The shell is the mower's outer cover. It sheds rain, keeps feet away from the blades, and takes the bumps, with 8 kg of chassis behind it at 0.38 m/s. We need 15,000 a year. Millimetres, X forward, Y left, Z up from the ground under the rear axle.

- It stands on four M5 rubber buffers with tops at -66/±153/254 and 278/±136/196. Screws from above hold the rear pair; the front pair's studs go up into M5 inserts, 6 across and 8 long, pressed into the shell.
- It may shift 10 level and sink 3.5. Then it must meet the chassis: a 40.3 bore ring at 386/0, top Z 183, and 43.7 bore cups round the rear buffers, top Z 255.5.
- Drive wheels: 242 across, 26 wide, at Y ±226.
- Blades sweep radius 110 about 252/0.
- Height knob: 138 across at 255/0, reached from above, under a hatch. Keypad about -28/0.
- Screwed on from below: control rails at -100/±106/252 and 125/±106/215; tail strip at -176/0/201 and -161/±120/201.
- Catch holder, from above: 339/±46/204.6.
- Sensor magnets, 10 x 5: 369/±38/180.

It lives in the sun and gets knocked, so I mould it in ASA with 3 mm walls. The skirt ends 55 mm above the ground and stands 155 mm ahead of the blade circle at the nose, or 145 mm when a bump has pushed it back. It leans 2.6 degrees, which is also its draft.

A 20 mm peg hangs 5.5 mm deep into the nose ring, and 23 mm bosses round the rear buffers stand in their cups. That gives 10 mm of free travel. Gussets on the peg sit 3.5 mm above the ring and take a press from above.

The knob's opening is 168 mm across, 15 mm clear all round, so a bump never touches the knob. It lies in a sunken tray whose floor falls forward by 1 in 8. Wells of 17 mm in the rear fins let a driver reach the buffer screws.

The sprue feeds the tray just behind the knob's opening, where the hatch hides the 38 x 48 mm window left by routing it out.

The part in build123d (millimetres):

```python
"""Shell."""

import functools
import math
from build123d import *

def pairs(*spots):
    """Places (x, y) on the left, and the same on the right."""
    return [(x, s * y) for x, y in spots for s in ((1, -1) if y else (1,))]


WALL = 3
SKIRT_Z = 55
HOOD = [  # rows from the centre line outward, each from the tail over the back and down the nose
    [(-202, 0, 165), (-183, 0, 225), (-161, 0, 297), (-126, 0, 330), (-60, 0, 327), (40, 0, 309), (150, 0, 283), (260, 0, 251), (350, 0, 221), (440, 0, 187), (499, 0, 158), (505, 0, 130), (509, 0, 88)],
    [(-199, 65, 165), (-179, 65, 225), (-156, 65, 293), (-122, 65, 325), (-60, 65, 324), (40, 65, 306), (150, 65, 280), (260, 65, 248), (350, 65, 220), (436, 62, 187), (494, 60, 157), (501, 60, 130), (505, 60, 88)],
    [(-186, 130, 165), (-166, 130, 225), (-145, 130, 271), (-117, 130, 311), (-60, 130, 315), (40, 130, 297), (150, 130, 272), (260, 130, 239), (345, 125, 214), (420, 118, 186), (478, 112, 156), (486, 115, 130), (490, 116, 88)],
    [(-171, 178, 165), (-157, 178, 220), (-138, 177, 261), (-111, 177, 296), (-60, 179, 305), (40, 178, 287), (150, 178, 263), (258, 174, 228), (333, 170, 207), (403, 157, 183), (458, 145, 153), (469, 147, 131), (472, 149, 88)],
    [(-163, 202, 165), (-151, 203, 215), (-132, 202, 253), (-107, 202, 284), (-58, 204, 292), (40, 204, 278), (148, 204, 254), (255, 191, 224), (328, 184, 205), (398, 171, 181), (449, 157, 152), (460, 162, 131), (463, 164, 88)],
    [(-153, 221, 164), (-142, 221, 211), (-125, 220, 246), (-101, 219, 273), (-55, 222, 282), (41, 223, 271), (146, 223, 247), (250, 205, 218), (320, 196, 199), (388, 185, 175), (436, 175, 151), (447, 181, 131), (450, 183, 88)],
    [(-139, 242, 164), (-130, 243, 207), (-116, 243, 238), (-95, 242, 261), (-52, 245, 269), (40, 246, 259), (143, 247, 235), (243, 227, 205), (300, 221, 191), (361, 213, 174), (396, 214, 161), (402, 224, 133), (404, 227, 88)],
    [(-125, 261, 164), (-117, 262, 201), (-107, 263, 230), (-89, 263, 251), (-50, 265, 257), (40, 266, 246), (141, 266, 222), (230, 246, 195), (280, 237, 185), (325, 230, 177), (356, 232, 167), (360, 241, 134), (362, 245, 88)],
    [(-110, 282, 164), (-104, 283, 197), (-95, 284, 222), (-81, 285, 240), (-48, 286, 244), (40, 287, 233), (138, 287, 207), (215, 271, 181), (255, 255, 179), (285, 244, 179), (308, 241, 170), (313, 250, 136), (315, 254, 88)]]
ARCH = [  # the bevel round the wheel arch, which runs on as the scoop's rear wall
    [(-196, 191, 150), (-176, 192, 230), (-130, 191, 305), (-40, 190, 317), (50, 190, 301), (134, 189, 278), (185, 190, 238), (229, 193, 172), (267, 193, 82)],
    [(-154, 236, 150), (-135, 236, 216), (-100, 234, 271), (-35, 235, 277), (45, 236, 264), (118, 236, 250), (162, 235, 210), (202, 237, 156), (234, 237, 81)],
    [(-97, 287, 150), (-84, 285, 182), (-58, 284, 215), (-22, 285, 223), (35, 288, 218), (93, 288, 207), (128, 286, 178), (158, 286, 130), (179, 285, 80)]]
DECK = [  # the sunken middle between the fins, and the hatch
    [(-185, 0, 283), (-90, 0, 285), (30, 0, 281), (150, 0, 264), (270, 0, 241), (375, 0, 213)],
    [(-185, 70, 279), (-90, 70, 281), (30, 70, 277), (150, 70, 262), (270, 70, 240), (375, 70, 211)],
    [(-185, 140, 266), (-90, 140, 268), (30, 140, 265), (150, 140, 253), (270, 140, 234), (375, 140, 206)],
    [(-185, 210, 246), (-90, 210, 246), (30, 210, 246), (150, 210, 239), (270, 210, 222), (375, 210, 197)]]
WAIST = [  # the scoop's inner wall
    [(-220, 215, 335), (0, 212, 330), (130, 186, 305), (260, 166, 265), (388, 150, 235)],
    [(-220, 232, 215), (0, 232, 215), (130, 227, 208), (260, 215, 190), (388, 196, 175)],
    [(-220, 240, 80), (0, 240, 80), (130, 243, 80), (260, 235, 80), (388, 216, 80)]]
CHEEK = [  # the scoop's front wall
    [(290, 140, 235), (345, 172, 238), (405, 190, 240)],
    [(268, 207, 160), (335, 243, 165), (405, 257, 165)],
    [(258, 226, 72), (325, 266, 72), (405, 285, 72)]]
SCOOP_FLOOR = (217, 228, 138, -0.12, -0.97)  # a point, and its slopes along x and y
PLAN = [(517, 0), (510, 68), (487, 134), (449, 195), (412, 233), (373, 255), (320, 264), (230, 270), (100, 275), (0, 275), (-70, 271), (-130, 263), (-230, 243)]  # at the skirt's edge
PLAN_DRAFT = 2.6
BUMPER_LOW, BUMPER_HIGH, LEDGE_SLOPE = 99, 117, 0.85
BUMPER_STEP = [(357, 252), (491, 116)]  # where the high part of the band ends, at the low band's height
FIN_FOOT = [(-200, 122, 266), (-143, 136, 266), (-60, 150, 262), (32, 146, 261), (137, 153, 249), (215, 156, 238), (258, 147, 232), (300, 105, 226)]
FIN_LEAN = 0.62
BAND_Z, BAND_HALF = 201, 190  # seat of the rear bumper
TAIL_EDGE = [(-260, BAND_Z), (-178, BAND_Z), (78, 114), (103, SKIRT_Z), (600, SKIRT_Z)]  # the lower edge, cut away over the wheels
CREASES = [(515, 0, 99), (491, 120, 108), (440, 201, 117), (362, 256, 105), (272, 266, 95), (40, 267, 235), (483, 126, 121), (371, 243, 125), (346, 245, 106), (307, 233, 122),
           (252, 220, 142), (201, 248, 121), (-28, 237, 270), (189, 211, 201), (235, 192, 230), (352, 229, 164), (305, 202, 174)]  # a point on each edge that is rounded; the small blends of the other edges are left sharp
RIDGES = [(-160, 0, 282), (35, 164, 290)]
STRIPE = [(225, 84), (342, 76), (437, 67), (500, 59), (520, 57)]  # half width of the centre strip
STRIPE_RISE = 0.8
NOSE_LINE, NOSE_LINE_CUT = [(465, 150), (436, 156), (405, 164), (363, 174), (324, 183)], (1.4, 0.4)  # the fine line that runs up each side of the nose; its width and depth
HATCH_REAR = 32
HATCH_EDGE = [(357, 0), (353, 38), (341, 77), (324, 106), (299, 131), (263, 151), (215, 158), (137, 155), (HATCH_REAR, 147)]
TRAY_Z, TRAY_SLOPE = 243, -0.125  # floor of the recess under the hatch, at HATCH_REAR
TRAY_RIBS = [((235, 149), (236, 158)), ((267, 141), (271, 149.5)), ((299, 120), (305.5, 126.5))]  # under the hatch's edge
OPENING = [(-67, 0), (-51, 86), (HATCH_REAR + 4, 95)]  # over the keypad
PILOT = 3.1
BOSS = 8
SMALL_PILOT = 2.3
SMALL_BOSS = 6
MOUNT_D = 16
MOUNT_L = 40
REAR_MOUNT, REAR_MOUNT_Z = (-66, 153), 214
FRONT_MOUNT = (278, 136)
LIMITER_X, LIMITER_Z, LIMITER_D, RING_TOP = 386, 177.5, 20, 183  # a peg of the shell in a wide ring on the chassis ends the shell's level travel at the nose
REAR_PEG_D = 23
REAR_PEG_Z = 246
SINK = 3.5  # how far the shell can be pressed down before peg, ring and cups bear it
WELL_D = 17  # of the screws in the fins
MAGNET, MAGNET_Z = (369, 38), 180
BAND_SCREWS = pairs((-176, 0), (-161, 120))
SPRUE_WINDOW = (133, 38, 48, 6)  # under the hatch, where the sprue is routed out: x, length, width, radius
HATCH_WALL = 2.8
CATCH_SCREWS, CATCH_SEAT_Z = pairs((339, 46)), 207
RAIL_SCREWS = [(-100, 252), (125, 215)]
RAIL_SCREW_Y, RAIL_FRONT = 106, 141
SPLIT_Z = 156
CUTTER_X = 255
KNOB_WELL = 168


def tan(degrees):
    return math.tan(math.radians(degrees))


def blend(points, t):
    """The point at t (0 to 1) on the clamped B-spline of these control points."""
    k = min(3, len(points) - 1)
    spans = len(points) - k
    knot = lambda i: min(max(i - k, 0), spans)
    first = min(max(int(t * spans), 0), spans - 1)
    p = points[first:first + k + 1]
    for r in range(1, k + 1):
        shares = [(t * spans - knot(first + j)) / (knot(first + j + k + 1 - r) - knot(first + j)) for j in range(r, k + 1)]
        p = [tuple(u + (v - u) * s for u, v in zip(a, b)) for a, b, s in zip(p, p[1:], shares)]
    return p[0]


def patch(net, inset=0.0):
    """The surface of a control net, moved inward by inset."""
    if net[0][0][1] == 0:
        net = [[(x, -y, z) for x, y, z in row] for row in net[:0:-1]] + net
    across, along, grid = 3 * len(net) + 2, 4 * len(net[0]), []
    for i in range(across + 1):
        row, beside = ([blend(column, i / across + d) for column in zip(*net)] for d in (0, 1e-4))
        grid.append([])
        for j in range(along + 1):
            p = Vector(blend(row, j / along))
            normal = (Vector(blend(row, j / along + 1e-4)) - p).cross(Vector(blend(beside, j / along)) - p)
            grid[-1].append(p - (normal * 1e6).normalized() * inset)
    return Face.make_surface_from_array_of_points(grid, tol=0.03, min_deg=3)


def under(net, inset=0.0, way=(0, 0, -340)):
    """All that lies under a surface, or beside it."""
    return Solid.extrude(patch(net, inset), way)


def both(half):
    """Points (x, y) of a left half that starts on the centre line, as one run from the right to the left."""
    return [(x, -y) for x, y in half[:0:-1]] + list(half)


def outline(half, inset, z):
    """A smooth U through a half outline, moved inward by inset and closed by a straight line."""
    curve = Edge.make_spline([Vector(x, y, z) for x, y in both(half)])
    spots = [curve.position_at(k / 48) + Vector(0, 0, 1).cross(curve.tangent_at(k / 48)) * inset for k in range(49)]
    return Wire([Edge.make_spline(spots, parameters=list(range(49))), Edge.make_line(spots[-1], spots[0])])


def slab(profile, y0=-400, y1=400):
    """A side profile (x, z), run across from y0 to y1."""
    return Solid.extrude(Face(Wire.make_polygon([(x, y0, z) for x, z in profile])), (0, y1 - y0, 0))


def block(x0, x1, y0, y1, z0, z1):
    return Solid.make_box(x1 - x0, y1 - y0, z1 - z0, Plane((x0, y0, z0)))


def ruled(*sections):
    """A solid through polygons of as many corners each."""
    return Solid.make_loft([Wire.make_polygon(s) for s in sections], True)


def flip(shape):
    return shape.mirror(Plane.XZ)


def cone(x, y, root, tip, d, draft=0.6):
    """A boss, or the pin that forms a hole: d across at its tip, and wider toward its root."""
    return Solid.make_cone(d / 2 + abs(tip - root) * tan(draft), d / 2, abs(tip - root), Plane((x, y, root), z_dir=(0, 0, tip - root)))


def rod(x, y, z0, z1, d):
    return Solid.make_cylinder(d / 2, abs(z1 - z0), Plane((x, y, min(z0, z1))))


def ring(corners, z=0, inset=0, radius=0):
    """A polygon (anticlockwise) with round corners, moved inward by inset."""
    points, arcs = [Vector(x, y, z) for x, y in corners], []
    for a, b, c in zip(points[-1:] + points, points, points[1:] + points[:1]):
        u, v = (b - a).normalized(), (c - b).normalized()
        left, next_left, turn = Vector(-u.Y, u.X), Vector(-v.Y, v.X), math.copysign(1, u.cross(v).Z)
        mitre = (left + next_left) / (1 + u.dot(v))
        r = turn * radius - inset if radius else 0
        centre = b + mitre * (inset + r)
        arcs.append((centre - left * r, centre - mitre.normalized() * r, centre - next_left * r))
    edges = []
    for arc, following in zip(arcs, arcs[1:] + arcs[:1]):
        edges += [Edge.make_three_point_arc(*arc)] if radius else []
        edges.append(Edge.make_line(arc[2], following[0]))
    return Wire(edges)


def prism(corners, root, tip, draft=0.6, inset=0, radius=0):
    """A polygon raised from root to tip, narrowing by the draft."""
    return Solid.make_loft([ring(corners, root, inset, radius), ring(corners, tip, inset + abs(tip - root) * tan(draft), radius)], True)


def rib(a, b, root, tip, thickness=1.8, draft=0.55):
    """A rib from a to b in plan, of that thickness at its root."""
    side = Vector(a[1] - b[1], b[0] - a[0]).normalized() * thickness / 2
    return prism([(p.X, p.Y) for p in (Vector(a) - side, Vector(b) - side, Vector(b) + side, Vector(a) + side)], root, tip, draft)


def edges_at(shape, spots):
    """The edges whose middles lie nearest these points, on both sides."""
    edges = [(e, e.position_at(0.5)) for e in shape.edges()]
    return list({min(edges, key=lambda e: (e[1] - Vector(x, v, z)).length)[0] for x, y, z in spots for _, v in pairs((x, y))})


def tray_z(x):
    return TRAY_Z + TRAY_SLOPE * (x - HATCH_REAR)


@functools.cache
def hood(inset):
    return under(HOOD, inset)


@functools.cache
def deck(inset):
    return under(DECK, inset, (0, 0, -150))


def skirt(inset, z):
    return outline(PLAN, inset + (z - SKIRT_Z) * tan(PLAN_DRAFT), z)


def ledge(z, inset):
    """What lies under the bumper's sloping top, whose outer edge is at z."""
    z -= inset * math.hypot(1, LEDGE_SLOPE)
    edge = (z - SKIRT_Z) * tan(PLAN_DRAFT) + inset * LEDGE_SLOPE * tan(PLAN_DRAFT)
    return Solid.make_loft([outline(PLAN, edge - 8, 30), outline(PLAN, edge - 8, z - 8 * LEDGE_SLOPE), outline(PLAN, edge + 22, z + 22 * LEDGE_SLOPE)], True)


def hatch_prism(inset, low=185, high=330, rear=HATCH_REAR):
    """The hatch's outline as a drafted prism, moved inward by inset."""
    edge = HATCH_EDGE + [(-20, 143)]
    return Solid.make_loft([outline(edge, inset + (235 - z) * tan(1.5), z) for z in (low, high)], True) & slab([(rear + inset + (255 - low) * tan(1.5), low - 1), (400, low - 1), (400, high + 1), (rear + inset + (255 - high) * tan(1.5), high + 1)])


def stripe(rear, bottom):
    """The centre strip's plan, as a prism."""
    left = Edge.make_spline([Vector(x, y, bottom) for x, y in STRIPE])
    right = flip(left)
    plan = Face(Wire([left, Edge.make_line(left @ 1, right @ 1), right, Edge.make_line(right @ 0, left @ 0)]))
    return Solid.extrude(plan, (0, 0, 200)) & block(rear, 560, -100, 100, 0, 400)


@functools.cache
def skin(inset):
    """The shell as one solid body, with every face moved inward by inset; it runs on below its lower edge."""
    flank = under(WAIST, inset, (0, 130, 0)) - under(ARCH, inset) - under(CHEEK, inset, (0, -150, 0))
    x, y, z, dx, dy = SCOOP_FLOOR
    z -= inset * math.sqrt(1 + dx * dx + dy * dy)
    roof = ruled(*[[(u, s * v, z + dx * (u - x) + dy * (v - y) if up else 30) for s, v, up in ((1, 285, 0), (1, 285, 1), (1, 200, 1), (-1, 200, 1), (-1, 285, 1), (-1, 285, 0))] for u in (140, 374)])
    (x0, y0), (x1, y1) = BUMPER_STEP
    step = lambda h: [(x0 + 0.45 * (h - 93) + 1.1 * inset, 300, h), (560, 300, h), (560, y1 + 10 + 0.55 * (h - BUMPER_LOW) + 1.15 * inset, h), (x0 + 0.45 * (h - 93) + 1.1 * inset, y1 - 20 + 0.55 * (h - BUMPER_LOW) + 1.15 * inset, h)]
    high = ledge(BUMPER_HIGH, inset) & ruled(step(80), step(145))
    low = ledge(BUMPER_LOW, inset) & block(368, 560, -300, 300, 32, 150)
    body = (hood(inset) - flank - flip(flank)) + roof + low + high + flip(high)
    body &= Solid.make_loft([skirt(inset, 40), skirt(inset, 340)], True)
    if not inset:
        body += hood(-STRIPE_RISE) & stripe(330, 95)
    out = inset * math.hypot(1, FIN_LEAN)
    trough = Solid.make_loft([Wire.make_polygon([(x, s * (y + out + FIN_LEAN * (h - z)), h) for s, h in ((1, z - 14), (1, z + 80), (-1, z + 80), (-1, z - 14))]) for x, y, z in FIN_FOOT]) - deck(inset)
    tray = hatch_prism(-inset) - slab([(0, 150), (420, 150), (420, tray_z(420) - inset), (0, tray_z(0) - inset)])
    return body - tray - trough


def below_edge():
    """All that lies below the shell's lower edge."""
    return slab(TAIL_EDGE + [(600, 0), (-260, 0)]) + block(-260, -120, -BAND_HALF, BAND_HALF, 100, BAND_Z)


def nose_line():
    """The groove of the left line."""
    width, depth = NOSE_LINE_CUT
    a, b = (Edge.make_spline([Vector(x, y + s * width / 2, BUMPER_HIGH + 12) for x, y in NOSE_LINE]) for s in (1, -1))
    return Solid.extrude(Face(Wire([a, Edge.make_line(a @ 1, b @ 1), b, Edge.make_line(b @ 0, a @ 0)])), (0, 0, 100)) - hood(depth)


@functools.cache
def shell_outside():
    body = skin(0)
    body = body.fillet(3, edges_at(body, CREASES))
    body = body.fillet(2.5, edges_at(body, RIDGES))
    line, rests = nose_line(), [rib(a, b, tray_z(a[0]) - 1.5, 250, 2.2) & deck(HATCH_WALL + 0.4) for a, b in TRAY_RIBS]
    return body.fuse(*rests, *map(flip, rests)).cut(line, flip(line))


@functools.cache
def shell_room():
    """The hollow of the shell, less the bosses that hang in it."""
    tube = lambda x, y, z, d, bore, top: cone(x, y, top, z, d) - cone(x, y, z - 1, top + 1, bore - (top - z) * 2 * tan(0.5), 0.5)
    hanging = [tube(x, v, z, BOSS, PILOT + 0.1, z + 28) for x, z in RAIL_SCREWS for _, v in pairs((x, RAIL_SCREW_Y))]
    hanging += [tube(x, y, BAND_Z, BOSS - 1, PILOT + 0.1, BAND_Z + 42) for x, y in BAND_SCREWS] + [cone(x, y, CATCH_SEAT_Z, CATCH_SEAT_Z - 10, SMALL_BOSS) for x, y in CATCH_SCREWS]
    hanging += [cone(x, y, 216, SPLIT_Z + MOUNT_L, 11) - rod(x, y, 190, 220, 6) for x, y in pairs(FRONT_MOUNT)]
    hanging += [cone(x, y, 220, MAGNET_Z, 13.6) - rod(x, y, 170, MAGNET_Z + 5, 10.1) - cone(x, y, MAGNET_Z, 221, 8.4, 0.5) for x, y in pairs(MAGNET)]
    hanging += [cone(x, y, 300, REAR_PEG_Z, REAR_PEG_D, 1.5) - cone(x, y, REAR_PEG_Z - 1, REAR_MOUNT_Z + MOUNT_L, MOUNT_D + 0.4, 3) for x, y in pairs(REAR_MOUNT)]
    gussets = [rib((LIMITER_X + 0.16 * u, 0.16 * v), (LIMITER_X + u, v), 212, RING_TOP + SINK) for u, v in ((52, 0), (34, 40), (34, -40))]
    hanging += [tube(LIMITER_X, 0, LIMITER_Z, LIMITER_D, LIMITER_D - 4.2, LIMITER_Z + 34), *gussets]
    return skin(WALL).cut(*hanging)


def shell_windows():
    """Openings that are formed from above: over the keypad, round the knob, for the catch's screws, and the wells of the rear screws."""
    (x0, _), (x1, y1), (x2, y2) = OPENING
    rim = lambda z, g: Wire([Edge.make_three_point_arc((x1 - g, y1 + g, z), (x0 - g, 0, z), (x1 - g, -y1 - g, z)), *Wire.make_polygon([(x1 - g, -y1 - g, z), (x2, -y2 - g, z), (x2, y2 + g, z), (x1 - g, y1 + g, z)], False).edges()])
    seat = REAR_MOUNT_Z + MOUNT_L + WALL
    return [Solid.make_loft([rim(258, -0.3), rim(300, 0.7)], True),
            cone(CUTTER_X, 0, 240, 196, KNOB_WELL, 2), *(cone(x, y, CATCH_SEAT_Z + 1, CATCH_SEAT_Z - 11, SMALL_PILOT - 0.15) for x, y in CATCH_SCREWS),
            *(cone(x, y, 305, seat, WELL_D, 1.5) + rod(x, y, seat - 6, seat + 1, 5.5) for x, y in pairs(REAR_MOUNT))]


def shell_slot():
    """The opening for the stop button, the rails and the hinge arms, which is formed from below."""
    half = [(108, 88), (RAIL_FRONT + 2, 88), (RAIL_FRONT + 2, 100), (86, 100), (86, 114), (26, 114)]
    return prism([(x, -y) for x, y in half[::-1]] + half, 215, 285, 1) & deck(WALL + 0.4)


with BuildPart() as shell:
    add(shell_outside())
    add(below_edge(), mode=Mode.SUBTRACT)
    add(shell_room(), mode=Mode.SUBTRACT)
    add(shell_slot(), mode=Mode.SUBTRACT)
    add(shell_windows(), mode=Mode.SUBTRACT)
    with BuildSketch(Plane.XY.offset(TRAY_Z)), Locations((SPRUE_WINDOW[0], 0)):
        RectangleRounded(*SPRUE_WINDOW[1:])
    extrude(amount=-25, mode=Mode.SUBTRACT)

result = shell.part
```
